Dust can enter a rail carriage through the long gap under each leg. This seal closes one gap while sliding along the rail at up to 2.5 m/s. Heights are from the bed, widths from the rail's centreline.

- It wipes the rail's shoulder, which slopes at 45° from 7.5 mm out at height 3.5 mm to 5 mm out at 6 mm.
- It is carried by a steel strip 0.5 mm thick with its underside at 5.3 mm, 7.5 to 9.5 mm out.
- The block's leg has a side wall 10.8 mm out, 39.4 mm long, with its underside at 4.3 mm.
- At each end it continues through an 8 mm thick cap, in a slot reaching 8.6 mm out below height 5.2 mm, and meets an end seal at the cap's outer face.
- Clear a bed shoulder 3.5 mm high.
- Drag must be small: the whole carriage may take 20 N to move.
- Mineral grease, up to 70 °C.
- 100,000 a year.

Grease and sliding contact call for NBR. It is moulded directly onto the steel strip, which keeps 55.4 mm of soft rubber straight.

The lip is 0.3 mm thick and stands 0.65 mm out from its root. Its free edge is drawn 0.18 mm into the rail's sloping shoulder, measured square to the slope, so it bends lightly instead of being squeezed. That keeps drag down; the actual force is still to be tested.

Between the caps the back reaches 10.8 mm out and closes against the block's leg over 39.0 mm. Beyond that it narrows to 8.5 mm out, so that it passes through the slots in the caps. The full 55.4 mm length brings both ends against the end seals.

The underside lies at height 4.4 mm, 0.1 mm above the block's own and clear of the bed shoulder.

CAD program (OpenSCAD, mm):

```openscad
// Bottom seal. Its lip rubs on the shoulder of the rail's foot, and its back closes the step in the block.

$fn = 96;

PLAY = 0.1;  // a side, where one piece plugs into another
END_PLAY = 0.2;  // at each end
BLOCK_L = 39.4;
BLOCK_BOTTOM = 4.3;
STEP_Y = 10.8;  // step for the bottom seals
STEP_TOP = 5.9;
CAP_T = 8;
STRIP_T = 0.5;
STRIP_TOP = STEP_TOP - PLAY;
SKIRT_Y = 6.35;  // the bottom seal's lip, drawn 0.18 into the rail's shoulder
SKIRT_ROOT_Y = 7;
SKIRT_T = 0.3;
SKIRT_TOP_Y = 7.4;  // its back, where it is narrow to pass through the caps
SKIRT_TAIL_Y = 8.5;
SEAL_INSET = 0.1;
INSERT_L = BLOCK_L - 2 * END_PLAY;  // of what lies between the caps
SKIRT_L = BLOCK_L + 2 * CAP_T;  // the bottom seals butt on both end seals
SEAL_BOTTOM = BLOCK_BOTTOM + SEAL_INSET;
STRIP_BOTTOM = STRIP_TOP - STRIP_T;
eps = 0.01;

// Extrudes a profile drawn in y and z along x, centred on the origin.
module along_x(length) {
    rotate([90, 0, 90])
        linear_extrude(height = length, center = true)
            children();
}

module seal() {
    union() {
        along_x(SKIRT_L)
            polygon([
                [SKIRT_Y, SEAL_BOTTOM],
                [SKIRT_TAIL_Y, SEAL_BOTTOM],
                [SKIRT_TAIL_Y, STRIP_BOTTOM],
                [SKIRT_TOP_Y, STRIP_BOTTOM],
                [SKIRT_ROOT_Y, SEAL_BOTTOM + SKIRT_T],
                [SKIRT_Y, SEAL_BOTTOM + SKIRT_T]
            ]);
        along_x(INSERT_L)
            polygon([
                [SKIRT_TAIL_Y - eps, SEAL_BOTTOM],
                [STEP_Y, SEAL_BOTTOM],
                [STEP_Y, STRIP_BOTTOM],
                [SKIRT_TAIL_Y - eps, STRIP_BOTTOM]
            ]);
    }
}

seal();
```
